A spring-applied motor brake can be opened by hand with a lever, which a Bowden cable pulls away from the motor. This part holds the end of the cable's sheath, and also a switch that senses the lever.

Take the brake's axis as the datum, with the lever pointing down. The brake's flat back is 101 mm across. Two of its M5 screws are 39 mm to either side and 22.5 mm below the axis. The cable pulls 95 mm below it, with up to 150 N, and the sheath pushes back towards the brake. The switch has an M12 neck, held by nuts 18 mm across flats, and must meet the lever 80 mm below the axis. It works inside a dry hull. There are 200 a year.

All the fixings lie in one plane behind the brake, so a flat three-cornered plate under the two existing screws does it, laser cut from 3 mm mild steel and zinc plated.

The sheath presses the plate against the brake's back, which supports it out to about 50 mm from the axis. Only the last 45 mm stands free. The weakest place is across the switch's hole, where some 21 mm of width remains: 150 N × 15 mm on that section is about 70 MPa. The plate therefore hardly gives, and the cable's stroke goes into the lever.

The corners are rounded at 6 mm round the screws and 8 mm round the cable's eye, with straight edges between them. The eye is 5.5 mm, so the wire passes and the sheath's ferrule can't. The switch has a 12.2 mm hole, 15 mm from the eye, which leaves 6 mm of metal between them and room for its nuts.

The part in build123d (millimetres):

```python
"""Cable anchor."""

import math
from build123d import *

WALL = 3
CLEAR = {3: 3.4, 4: 4.5, 5: 5.5, 6: 6.6, 8: 9, 10: 11, 12: 13.5, 16: 16.5, 20: 21}  # clearance holes
BRAKE_PCD = 90
LEVER_L = 95
SWITCH_R = 80
GLAND_HOLE = 12.2


def ring_of(count, pcd, start=90):
    return [(pcd / 2 * math.cos(a), pcd / 2 * math.sin(a)) for a in (math.radians(start + 360 * k / count) for k in range(count))]


def holes(d, spots):
    """Round holes in the sketch that is open."""
    with Locations(*spots):
        Circle(d / 2, mode=Mode.SUBTRACT)


def arm_outline(bolts, bolt_r, eye, eye_r):
    """A three-cornered plate with round corners, from two bolts side by side to an eye below them."""
    with BuildSketch() as outline:
        corners = [Vector(spot) for spot in (*bolts, eye)]
        radii, edge = (bolt_r, bolt_r, eye_r), []
        for k, (a, b) in enumerate(zip(corners, corners[1:] + corners[:1])):
            ra, rb = radii[k], radii[(k + 1) % 3]
            out = (b - a).normalized().rotate(Axis.Z, -math.degrees(math.acos((ra - rb) / (b - a).length)))
            edge += [a + out * ra, b + out * rb]
        Polygon(*[(p.X, p.Y) for p in edge], align=None)
        for corner, radius in zip(corners, radii):
            with Locations(corner):
                Circle(radius)
    return outline.sketch


BRAKE_SPOTS = ring_of(3, BRAKE_PCD, -30)  # the lever points between the first and the last

bolts, eye = BRAKE_SPOTS[::2], (0, -LEVER_L)
with BuildPart() as anchor:
    with BuildSketch():
        add(arm_outline(bolts, 6, eye, 8))
        holes(CLEAR[5], [*bolts, eye])
        holes(GLAND_HOLE, [(0, -SWITCH_R)])
    extrude(amount=WALL)

result = anchor.part
```
